Inside a laser cabinet, two 19 inch units each stand on a steel shelf. Their front panels are screwed to a post on either side. Design one post that serves left and right.

- The opening between a pair of posts is 450 mm; the units' bodies are 440 wide.
- Panel screws are M5, 465 mm apart across, at 50.8 and 171.45 mm above the shelf.
- The screws go in from the front, and the rear is out of reach.
- The shelf is flat sheet that can be welded on, free for 80 mm behind the panel.
- The shelf carries the weight. When the cabinet is rolled and stopped, friction holds most of the rest, and each screw is pulled forward by about 11 N.

1200 a year.

One post for both sides means holes on both sides of its middle. At 30 mm wide, with its edge on the 450 mm opening, the screw line falls 7.5 mm from the middle. I cut two rows, 7.5 mm to each side, and press M5 clinch nuts only into the row that is used.

The post is DC01 sheet, 2.28 mm, laser-cut and bent once. It is 190 mm high, with a 60 mm foot running back along the shelf to be welded.

It bends forward in its thin direction. At the foot's bend, 11 N at both heights makes 2.33 N m, or 2330 / (30 × 2.28² / 6) = 90 MPa. Across the lower pair of holes it is about the same. That suits a post that only keeps a panel in place. It would not hold a unit that hangs from its front, so the shelf has to stay.

The part in build123d (millimetres):

```python
"""Rack post."""

import functools
import math
from collections import namedtuple
from build123d import *

def grid(us, vs):
    return [(u, v) for u in us for v in vs]


STOCK = 2.5  # on cast faces that are machined
LEAD_IN = 0.5
SHEET = 2.28
PITCH = {3: 0.5, 4: 0.7, 5: 0.8, 6: 1, 8: 1.25, 10: 1.5, 12: 1.75, 16: 2, 20: 2.5}
TAP_DRILL = {3: 2.5, 4: 3.3, 5: 4.2, 6: 5, 8: 6.8, 10: 8.5, 12: 10.2, 16: 14, 20: 17.5}
CLINCH = {3: (4.2, 6.3, 1.5), 4: (5.4, 7.9, 2), 5: (6.4, 8.7, 2), 6: (8.7, 11, 4)}  # self-clinching nuts: hole, body, height
RACK_OPENING = 450
RACK_HOLES = 465
RACK_SCREW_Z = (50.8, 171.45)


def rounded(corners):
    """The outline through corners (u, v) or (u, v, radius)."""
    points, ends = [complex(*c[:2]) for c in corners], []
    for k, (p, corner) in enumerate(zip(points, corners)):
        a, b = [(q - p) / abs(q - p) for q in (points[k - 1], points[(k + 1) % len(points)])]
        r, half = corner[2] if len(corner) > 2 else 0, math.acos(max(-1, (a / b).real)) / 2
        ends.append((p + a * r / math.tan(half), p + (a + b) / abs(a + b) * r * (1 / math.sin(half) - 1), p + b * r / math.tan(half)) if r else (p, None, p))
    return [piece for e, f in zip(ends, ends[1:] + ends[:1]) for piece in ([e] if e[1] is not None else []) + [(e[2], None, f[0])]]


def oblong(u0, u1, v0, v1, r=0):
    return rounded([(u0, v0, r), (u1, v0, r), (u1, v1, r), (u0, v1, r)])


def disc(d, at=(0, 0)):
    return [(complex(*at) + d / 2, complex(*at) - d / 2, complex(*at) + d / 2)]


ADD, CUT = Mode.ADD, Mode.SUBTRACT


def spot(axis, level, u=0, v=0):
    return Vector({"X": (level, u, v), "Y": (u, level, v), "Z": (u, v, level)}[axis[-1]])


def way(side):
    return spot(side, -1 if side[0] == "-" else 1)


def facing(side, level, u=0, v=0, turn=0):
    """The place whose z axis looks along a side."""
    return Plane(spot(side, level, u, v), x_dir=spot(side, 0, 1, 0), z_dir=way(side)).location * Location((0, 0, 0), (0, 0, turn))


def wire(axis, level, outline):
    at = lambda p: spot(axis, level, p.real, p.imag)
    if len(outline) == 1:
        start, far, _ = outline[0]
        return Wire([Edge.make_circle(abs(start - far) / 2, Plane(at((start + far) / 2), x_dir=spot(axis, 0, 1, 1), z_dir=way(axis)))])
    return Wire([Edge.make_line(at(a), at(b)) if m is None else Edge.make_three_point_arc(at(a), at(m), at(b)) for a, m, b in outline if abs(a - b) > 1e-6])


def prism(axis, outline, a, b, edge=0, holes=(), draft=0):
    """A sketch extruded from a to b, and narrowing that way by its draft; edge: the radius on both rims, or one for each."""
    face, along = Face(wire(axis, a, outline), [wire(axis, a, h) for h in holes]), spot(axis, b - a)
    solid = Solid.extrude_taper(face if face.normal_at().dot(along) > 0 else -face, along, draft) if draft else Solid.extrude(face, along)
    for level, r in zip((a, b), edge if isinstance(edge, tuple) else (edge, edge)):
        if r:
            solid = solid.fillet(r, [e for e in solid.edges() if all(abs((e @ t).dot(spot(axis, 1)) - level) < 1e-4 for t in (0, 0.5, 1))])
    return solid


def pad(axis, outline, a, b, edge=0, holes=(), mode=ADD, draft=0):
    add(prism(axis, outline, a, b, edge, holes, draft), mode=mode)


def round_solid(profile, place=Location()):
    """A profile of (radius, z) corners revolved about the z axis of a place."""
    return Solid.revolve(Face(wire("Y", 0, rounded(profile))), 360, Axis.Z).moved(place)


def spin(profile, place=Location(), mode=ADD):
    add(round_solid(profile, place), mode=mode)


Panel = namedtuple("Panel", "outline holes flaps", defaults=((), ()))
Flap = namedtuple("Flap", "start end angle radius panel")
Sheet = namedtuple("Sheet", "thickness place panel drilled", defaults=((),))


def flap(start, end, angle, radius, long, holes=(), flaps=(), corner=0):
    wide = math.dist(start, end)
    return Flap(start, end, angle, radius, Panel(rounded([(0, 0), (wide, 0), (wide, long, corner), (0, long, corner)]), holes, flaps))


def flap_root(f):
    return Location((*f.start, 0), (0, 0, math.degrees(math.atan2(f.end[1] - f.start[1], f.end[0] - f.start[0]))))


def panels(panel, t, place):
    solids = [prism("Z", panel.outline, 0, t, holes=panel.holes).moved(place)]
    for f in panel.flaps:
        root, centre = place * flap_root(f), t + f.radius if f.angle > 0 else -f.radius
        section = Face(wire("Y", 0, oblong(0, math.dist(f.start, f.end), 0, t)))
        solids.append(Solid.revolve(section, abs(f.angle), Axis((0, 0, centre), (f.angle, 0, 0))).moved(root))
        solids += panels(f.panel, t, root * Location((0, 0, centre), (f.angle, 0, 0)) * Location((0, 0, -centre)))
    return solids


def fold(sheet):
    add(panels(sheet.panel, sheet.thickness, sheet.place))
    machine(sheet.drilled)


def holes(d, points):
    return [disc(d, p) for p in points]


def nut_holes(d, points):
    return holes(CLINCH[d][0], points)


Flat = namedtuple("Flat", "name side level outline")  # faced; all that stands over it within the outline goes
Pocket = namedtuple("Pocket", "name side top floor outline")
Seat = namedtuple("Seat", "name side top floor d at cored fit", defaults=((0, 0), 0, False))  # a bore, opened from the diameter cored
Undercut = namedtuple("Undercut", "name side top floor outline through")  # a back face, reached through a bore on the axis
Sunk = namedtuple("Sunk", "name side top floor d points")  # counterbores and spot faces
Reamed = namedtuple("Reamed", "name side top floor d points")
Tapped = namedtuple("Tapped", "name side top floor d points")
FLAT_CLEARS, TAP_RUN_OUT, REAM_RUN_OUT, DRILL_TIP = 8, 2, 1, math.tan(math.radians(20))


def machine(features):
    """Cuts the features, one after another, from the part being built."""
    for f in features:
        up = -1 if f.side[0] == "-" else 1
        if isinstance(f, Flat):
            pad(f.side, f.outline, f.level, f.level + up * FLAT_CLEARS, mode=CUT)
            continue
        deep, over = abs(f.top - f.floor), STOCK + 1
        if isinstance(f, Pocket):
            pad(f.side, f.outline, f.floor, f.top + up * over, mode=CUT)
        elif isinstance(f, Undercut):
            pad(f.side, f.outline, f.top, f.floor, mode=CUT)
        elif isinstance(f, Seat):
            r, c = f.d / 2, LEAD_IN * f.fit
            spin([(0, -deep), (r, -deep), *([(r, -c), (r + c, 0), (r + c, over)] if c else [(r, over)]), (0, over)], facing(f.side, f.top, *f.at), CUT)
        else:
            r = f.d / 2
            if isinstance(f, Tapped):
                core, end = TAP_DRILL[f.d] / 2, deep + TAP_RUN_OUT * PITCH[f.d]
                bottom = [(0, -end - core * DRILL_TIP), (core, -end), (core, -deep), (r, -deep)]
            elif isinstance(f, Reamed):
                bottom = [(0, -deep - REAM_RUN_OUT - r * DRILL_TIP), (r, -deep - REAM_RUN_OUT)]
            else:
                bottom = [(0, -deep - r * DRILL_TIP * (not isinstance(f, Sunk))), (r, -deep)]
            add([round_solid([*bottom, (r, over), (0, over)], facing(f.side, f.top, *p)) for p in f.points], mode=CUT)


def flat_on(axis, level):
    """Where a panel lies: its outline in the axis's own pair of coordinates, its thickness toward +X, -Y or +Z."""
    return facing({"X": "+X", "Y": "-Y", "Z": "+Z"}[axis], level)


def sheet_piece(sheet):
    with BuildPart() as piece:
        fold(sheet)
    return piece.part


POST_WIDE, POST_HIGH, POST_BEND = 30, 190, SHEET + 3
POST_HOLE = (RACK_OPENING + POST_WIDE - RACK_HOLES) / 2  # one post serves both sides; the nuts go into its inner row
RACK_POST = Sheet(SHEET, flat_on("Y", SHEET), Panel(rounded([(-POST_WIDE / 2, POST_BEND), (POST_WIDE / 2, POST_BEND), (POST_WIDE / 2, POST_HIGH, 3),
                                                             (-POST_WIDE / 2, POST_HIGH, 3)]), nut_holes(5, grid((-POST_HOLE, POST_HOLE), RACK_SCREW_Z)),
                                                    [flap((POST_WIDE / 2, POST_BEND), (-POST_WIDE / 2, POST_BEND), -90, 3, 60)]))


@functools.cache
def make_rack_post():
    return sheet_piece(RACK_POST)


result = make_rack_post()
```
